The user of a microscope sets how stiffly the focus knob turns. This part presses a wave washer against the knob's hub, and is turned by the fingers alone.

Distances run along the knob's axis from the side of the instrument's arm:

- Fixed sleeve with an M16 x 1 thread, 0 to 4.5 mm.
- Washer keyed to the sleeve, 30.4 mm across and 1 mm thick. It lies between this part and the wave washer, so the knob can't drag the setting along.
- Wave washer, 30 mm across, 60 N at a height of 1.4 mm, about 60 N more for each millimetre.
- Hub face at 5.9 mm; the rim of the knob, 44 mm across, at 5.5 mm.
- Force range wanted: 30 to 90 N.
- Both washers must stay centred.

20,000 are needed a year, for indoor use.

Going from 30 to 90 N takes 1 mm of travel, which is one turn of the thread. The ring is 4.5 mm long and lies from 0.5 to 5 mm at the middle setting. That leaves 0.5 mm to the arm, a fixed stop that bounds the range at 30 N. The knob turns: with a flat end, the ring would have only 0.5 mm to the knob's rim, so at 90 N it would have no gap left and would rub on the rim, which would then drag the setting along. Its end toward the knob is therefore turned back by 0.3 mm outside a diameter of 39 mm; the rim is 40.25 mm inside, so 0.3 mm stays free at 90 N. The collar that is left then lies at 5.5 mm, 0.4 mm short of the hub. Nothing stops the ring at 90 N, though: 0.3 of a turn further, at about 108 N, it still meets the rim, and the knob can drag the setting along.

Its thread is 3 mm long. A recess of 31 mm, 1.5 mm deep, takes the keyed washer and part of the wave washer and keeps them centred within 0.3 and 0.5 mm.

At 90 N and a friction of 0.1, thread and washer resist with about 90 x 0.1 x (8.9 + 11.6) = 185 N mm, where 8.9 mm is the thread's mean radius of 7.7 mm over the cosine of its 30 degree flanks. The thread's climb adds 90 x 1 / (2 x pi) = 14 N mm. On a rim of 42 mm these 199 N mm are 9.5 N, which fingers can give on a straight knurl. The rim stays just under the knob's 44 mm.

It is turned from 6061 aluminium, with thread, recess and knurl on one axis, and anodised.

The model, in FreeCAD:

```python
"""Tension ring. A turned piece with a straight knurl of 0.8 pitch on its widest step.

z runs along the knob's axis toward the knob, from the middle of the arm; the arm's side is at z = 19.
"""

import FreeCAD as App
import Part
from FreeCAD import Vector
from math import pi

r = 42 / 2
ring = Part.makeCone(41 / 2, r, 0.5, Vector(0, 0, 19.5))
ring = ring.fuse(Part.makeCylinder(r, 3.7, Vector(0, 0, 20)))
# only this collar has the full length, so that the knurled rim stays clear of the knob's
ring = ring.fuse(Part.makeCylinder(39 / 2, 0.3, Vector(0, 0, 23.7)))

# threads are cut, but drawn smooth
ring = ring.cut(Part.makeCylinder(16 / 2, 4.5, Vector(0, 0, 19.5)))
ring = ring.cut(Part.makeCylinder(31 / 2, 1.5, Vector(0, 0, 22.5)))

points = [(-0.2, 0), (0.1, -0.3), (0.1, 0.3), (-0.2, 0)]
outline = Part.makePolygon([Vector(r + u, v, 20) for u, v in points])
groove = Part.Face(outline).extrude(Vector(0, 0, 4))
count = round(2 * pi * r / 0.8)
knurl = [groove.rotated(Vector(0, 0, 0), Vector(0, 0, 1), 360 * i / count) for i in range(count)]

result = ring.cut(knurl)
Part.show(result)
```
